The top cover of a toy quadcopter keeps fingers off the electronics and carries the power button. Measure from the floor under the craft's centre, nose to −y, in mm. It covers a flat deck at z 29, 22 to each side along the body, widening to 29 at the nose (y −66), from y −81.6 to 64.2. Four 1.7 screws come from below at (±8,−50) and (±10,50), through round sockets of 4.0 whose floors lie at z 27.6. The button's face is 10.4 across, at y 20. Its neck, 4.4 wide, dips under the cover 8.8 behind the button's middle and runs on towards the tail as a spring, and ends in a pad with a 2 mm hole 20 behind the button. A finger presses with 2.6 N. The switch below reaches z 31.4. At z 29 the folded arms come within 32.4 of the middle, and propeller blades pass above z 44. Dry use. We make 200,000 a year.

A thin shell in one colour at this volume is an ABS injection moulding. I part it at its lower edge, so it needs no slides, and make the wall 0.9.

The crown is a long arc with its top at z 36.9, which clears the switch below and leaves 7 to the blades. The shoulders reach 32 from the middle, just inside the folded arms. There they overhang the deck, so two inner skirts, about 1 thick, come down on its edge and close the gap as far back as y −7. From there to y −1, where the shoulders end, an opening up to 4 wide stays on each side, too narrow for a finger.

Four bosses of 3.8 drop into the sockets, which locate the cover, and take the screws. The button gets a keyhole with 0.7 round the face and beside the neck: a circle of 11.8 and a slot of 5.8. At the slot's end the gap is only 0.05, but the neck swings away from there when pressed. A peg of 1.8 under the crown takes the pad's hole, where it is cemented.

CAD program (build123d, mm):

```python
"""Canopy."""

import functools
from math import atan2, cos, degrees, hypot, radians, sin, sqrt, tan
from build123d import *

DRAFT = 1.0
BORE_DRAFT = 0.6  # on skirts and bosses; the screws' pilot holes are straight
DECK_Z = 29  # the deck under the canopy
CROWN = [(66, 31.9), (-5, 36.9), (-81, 30.6)]  # y, z along the top
CANOPY_ROWS = [(69, 16.8, 16), (64.5, 18.8, 17.3), (53, 23.5, 18.4), (26, 23.8, 20), (-1, 23.4, 20.8), (-16, 32.3, 20.7),
               (-42, 31, 20.2), (-68, 29.6, 19.8), (-80.5, 20.8, 19.9), (-85, 20.2, 19.6)]  # y, half width at the edge and at the crease
CANOPY_NOSE, CANOPY_TAIL, CANOPY_BOW = -83, 67, 2.2
CANOPY_LAND, CANOPY_WALL, CANOPY_EDGE_R = 0.7, 0.9, 0.6
BUTTON_Y, BUTTON_R, BUTTON_GAP, BUTTON_NECK, BUTTON_ROOT = 20, 5.2, 0.7, 4.4, 8.8
BUTTON_PEG_Y = 20
CANOPY_SCREWS = [(s * x, y) for x, y in ((8, -50), (10, 50)) for s in (1, -1)]
CUP_Z = 27.6  # floors of the deck's sockets, on which the canopy's bosses stand
NOSE_JOINT_Y = -61
SIDE_AT_DECK = [(22.2, NOSE_JOINT_Y), (22.2, -45), (22.2, 0), (22.4, 32), (22, 52), (17.2, 64.2)]
BOSS_D = 3.8
PILOT_D = 1.3


def lean(height, draft=DRAFT):
    return abs(height) * tan(radians(draft))


def inset(points, by):
    """An anticlockwise outline, moved inward."""
    moved = []
    for before, here, after in zip([points[-1], *points[:-1]], points, [*points[1:], points[0]]):
        a, b = (Vector(*here) - Vector(*before)).normalized(), (Vector(*after) - Vector(*here)).normalized()
        k = by / (1 + a.dot(b))
        moved.append((here[0] - k * (a.Y + b.Y), here[1] + k * (a.X + b.X)))
    return moved


def about_y(half):
    """The whole outline from its +x half, given with y rising."""
    return [*half, *[(-x, y) for x, y in reversed(half) if x]]


def oblong(x0, x1, y0, y1):
    (x0, x1), (y0, y1) = sorted((x0, x1)), sorted((y0, y1))
    return [(x0, y0), (x1, y0), (x1, y1), (x0, y1)]


def wire_at(points, z, radius=0, count=None):
    """With a count, only so many corners are rounded, the foremost first."""
    wire = Wire.make_polygon([(x, y, z) for x, y in points])
    return Face(wire).fillet_2d(radius, wire.vertices().sort_by(Axis.Y)[:count]).outer_wire() if radius else wire


def stack(*levels):
    """A faceted solid through outlines (z, points), (z, points, corner radius) or (z, points, corner radius, count)."""
    return Solid.make_loft([wire_at(points, z, *radius) for z, points, *radius in sorted(levels, key=lambda level: level[0])], ruled=True)


def prism(points, z0, z1, draft=BORE_DRAFT, radius=0):
    """An outline drawn from z0 to z1, narrowing by its draft."""
    by = lean(z1 - z0, draft)
    return stack((z0, points, radius), (z1, inset(points, by), radius and radius - by))


def peg(at, d, z0, z1, draft=BORE_DRAFT):
    """A round boss or core pin of diameter d at z0, narrowing towards z1."""
    plane = Plane((*at, z0), x_dir=(1, 0, 0), z_dir=(0, 0, 1 if z1 > z0 else -1))
    return Solid.make_cone(d / 2, d / 2 - lean(z1 - z0, draft), abs(z1 - z0), plane) if draft else Solid.make_cylinder(d / 2, abs(z1 - z0), plane)


def pointed(at, d, z0, z1, point=0.3, draft=0):
    """A peg whose end has a lead-in; with a negative point, a hole whose mouth at z1 has one."""
    way = 1 if z1 > z0 else -1
    r = d / 2 - lean(z1 - z0, draft)
    profile = [(0, 0, z0), (d / 2, 0, z0), (r, 0, z1 - way * abs(point)), (r - point, 0, z1), (0, 0, z1)]
    return Solid.revolve(Face(Wire.make_polygon(profile)), 360, Axis.Z).moved(Location((*at, 0)))


def both_sides(*solids):
    return [copy for s in solids for copy in (s, s.mirror(Plane.YZ))]


def crown_circle():
    arc = Edge.make_three_point_arc(*[(0, y, z) for y, z in CROWN])
    return arc.arc_center.Y, arc.arc_center.Z, arc.radius


def crown_z(y):
    cy, cz, r = crown_circle()
    return cz + sqrt(r * r - (y - cy) ** 2)


@functools.cache
def canopy_body(wall=0):
    """The canopy's skin, or with a wall the room under it."""
    sections, foot = [], DECK_Z + CANOPY_LAND
    for y, edge, crease in CANOPY_ROWS:
        run, rise = edge - crease, max(crown_z(y) - foot, 0.3)
        facet = lambda z: (edge - run * (z - foot) / rise - wall * hypot(run, rise) / rise, z)
        half = [facet(DECK_Z - 0.3), facet(foot + rise + 0.4 - wall)] if wall else [(edge + 0.02, DECK_Z), facet(foot), facet(foot + rise + 0.4)]
        sections.append(Wire.make_polygon([(x, y, z) for x, z in about_y(half)]))
    cy, cz, r = crown_circle()
    nose, tail = CANOPY_NOSE + 3.5 * wall, CANOPY_TAIL - 1.1 * wall
    with BuildPart() as body:
        add(Solid.make_loft(sections, ruled=True))
        with BuildSketch(Plane.YZ):
            with BuildLine():
                arch = ThreePointArc(*[(cy + (r - wall) * sin(a), cz + (r - wall) * cos(a)) for a in (-0.2, 0, 0.2)])
                Line(arch @ 0, arch @ 1)
            make_face()
        extrude(amount=40, both=True, mode=Mode.INTERSECT)
        with BuildSketch(Plane.XY.offset(DECK_Z - 1)):
            with BuildLine():
                front = ThreePointArc((-40, nose + 4 * CANOPY_BOW), (0, nose), (40, nose + 4 * CANOPY_BOW))
                back = ThreePointArc((40, tail - 4 * CANOPY_BOW), (0, tail), (-40, tail - 4 * CANOPY_BOW))
                Line(front @ 1, back @ 0)
                Line(back @ 1, front @ 0)
            make_face()
        extrude(amount=12, taper=2, mode=Mode.INTERSECT)
        if not wall:  # the crown blends into nose and tail
            ends = body.faces().sort_by(Axis.Y)
            fillet([end.edges().sort_by(Axis.Z)[-1] for end in (ends[0], ends[-1])], CANOPY_EDGE_R)
    return body.part


def button_place():
    """On the crown, lying along it."""
    slope = degrees(atan2(crown_z(BUTTON_Y + 0.5) - crown_z(BUTTON_Y - 0.5), 1))
    return Location((0, BUTTON_Y, crown_z(BUTTON_Y)), (slope, 0, 0))


with BuildPart() as ribs:  # the skirts close the shoulders down to the deck
    add(both_sides(prism(oblong(SIDE_AT_DECK[0][0] - 1.2, SIDE_AT_DECK[0][0] - 0.25, -66, -7), DECK_Z - 1, 38, -BORE_DRAFT)))
with BuildPart() as canopy:
    add(canopy_body())
    add(canopy_body(CANOPY_WALL).cut(ribs.part), mode=Mode.SUBTRACT)
    add([peg(at, BOSS_D, CUP_Z, crown_z(at[1]) - CANOPY_WALL / 2, -BORE_DRAFT) for at in CANOPY_SCREWS])
    add([pointed(at, PILOT_D, crown_z(at[1]) - CANOPY_WALL - 0.2, CUP_Z, -0.3) for at in CANOPY_SCREWS], mode=Mode.SUBTRACT)
    with BuildSketch(Plane((0, BUTTON_Y, DECK_Z))):  # the button's keyhole
        Circle(BUTTON_R + BUTTON_GAP)
        Rectangle(BUTTON_NECK + 2 * BUTTON_GAP, BUTTON_ROOT + 0.05, align=(Align.CENTER, Align.MIN))
    extrude(amount=10, mode=Mode.SUBTRACT)
    add(pointed(tuple((button_place() * Location((0, BUTTON_PEG_Y, -2))).position)[:2], 1.8, crown_z(BUTTON_Y + BUTTON_PEG_Y) - 0.5, crown_z(BUTTON_Y + BUTTON_PEG_Y) - 3))

result = canopy.part
```
